A row of switch poles is clamped together by three M4 tie rods, and the outer side of the last pole needs closing. Sizes are from the camshaft axis, y to the back and z up.

What must be covered: the shaft hole, 11.6 mm, at the origin, and two open seats above and below, y -23 to -13, from |z| 47 up to the edge of the pole's fin at |z| = 53. The pole's back is at y = 27.5 and its top and bottom behind the fuse bay at z ±46.5. The steel shaft ends 0.5 mm short of the pole's face and has to be kept in.

Tie rods pass at (-11, ±41.5) and (22.5, 0), with 9 mm washers that press with up to 1 kN each. The pole has two 3 mm pegs, 1.8 mm long, at (-5, ±26.5). The plate insulates a 690 V switch, so V-0 is required. Ten thousand a year.

The plate closes, insulates and spreads the clamping force, and a flat moulding in PA6-GF30 V0 does all three. It is 2 mm thick throughout, so it cools evenly, and the pole's pegs end 0.2 mm below its outer face.

The outline follows the pole behind the fuse bay, from y -26 to 27.5 and z ±46.5, with a fin above and below that closes the two open seats. There is no hole at the shaft, so the plate stops the shaft after 0.5 mm of drift and hides its end.

Holes of 4.4 mm pass the tie rods, and holes of 3.15 mm locate the plate on the pegs. Under a washer 1 kN acts on about 48 mm², or 21 MPa, straight onto the pole behind, so the plate is squeezed and not bent. The gate sits on the back edge.

CAD program (CadQuery, mm):

```python
"""End plate."""

import cadquery as cq

WALL = 2
BACK = 27.5
BODY_TOP = 46.5
FIN = [(-26, 45), (-25, 50.5), (-22.5, 53), (-11.5, 53), (-5, 45)]
TIES = [(-11, 41.5), (-11, -41.5), (22.5, 0)]
TIE_BORE = 4.4
STACK_PEGS = [(-5, 26.5), (-5, -26.5)]
STACK_HOLE_D = 3.15


body = (
    cq.Workplane("YZ")
    .moveTo((FIN[0][0] + BACK) / 2, 0)
    .rect(BACK - FIN[0][0], 2 * BODY_TOP)
    .extrude(WALL)
    .edges("|X")
    .fillet(1)
)
fin = cq.Workplane("YZ").polyline(FIN).close().extrude(WALL)
ties = cq.Workplane("YZ").pushPoints(TIES).circle(TIE_BORE / 2).extrude(WALL)
stack_holes = cq.Workplane("YZ").pushPoints(STACK_PEGS).circle(STACK_HOLE_D / 2).extrude(WALL)

plate = body.union(fin).union(fin.mirror("XY")).cut(ties).cut(stack_holes)

result = plate
```
